Design the push rod that opens a small automaton bird's beak through its turning neck. Taking the neck's lower end as zero, its bore is 1.1 mm up to 7.2 mm and 1.4 mm from there to the top at 11.2 mm. At rest a lever's tip supports the rod at -2.6 mm, and the beak's heel rests on its top at +13.4 mm. The lever lifts up to 2.0 mm. Its contact wanders 0.6 mm lengthwise as it does so and may lie 0.65 mm to one side. The neck turns up to 45° either way meanwhile. Nothing but weight brings rod and beak down again, several times a second. 150 a year.

The rod is 16 mm long, from -2.6 to +13.4 mm, and must drop freely. A 1 mm shaft in the 1.1 mm bore has enough play not to bind.

The lever's contact can be √(0.6² + 0.65²) = 0.9 mm off the axis, beyond the end of a plain 1 mm shaft. So the rod has a round foot of 2.6 mm, which reaches 1.3 mm out and works the same at every angle of the neck. The foot is only 0.5 mm thick: its top starts 2.1 mm below the neck, and the full 2.0 mm lift still leaves 0.1 mm.

Foot and shaft are turned in one from free-cutting steel. That avoids a joint on a part this small and gives a smooth shaft. So slender a bar is turned in short lengths out of the collet, to keep it from bending away from the tool. Both ends have 0.1 mm chamfers.

The part in FreeCAD (millimetres):

```python
"""Beak wire. Its foot is wider than the lever's tip can stray.
Here z = 0 is the foot's underside, which at rest is 2.6 below the neck's lower end."""

import FreeCAD as App
import Part
from FreeCAD import Vector

BEAK_WIRE_D, BEAK_WIRE_FOOT, BEAK_WIRE_Z, BEAK_HEEL_Z = 1, (2.6, 0.5), 143.2, 159.2

foot_d, foot_top = BEAK_WIRE_FOOT
top = BEAK_HEEL_Z - BEAK_WIRE_Z

foot = Part.makeCylinder(foot_d / 2, foot_top)
shaft = Part.makeCylinder(BEAK_WIRE_D / 2, top - foot_top, Vector(0, 0, foot_top))
wire = foot.fuse(shaft).removeSplitter()

# Both ends are chamfered.
ends = [e for e in wire.Edges if e.CenterOfMass.z < 1e-4 or e.CenterOfMass.z > top - 1e-4]
wire = wire.makeChamfer(0.1, ends)

result = wire
Part.show(result)
```
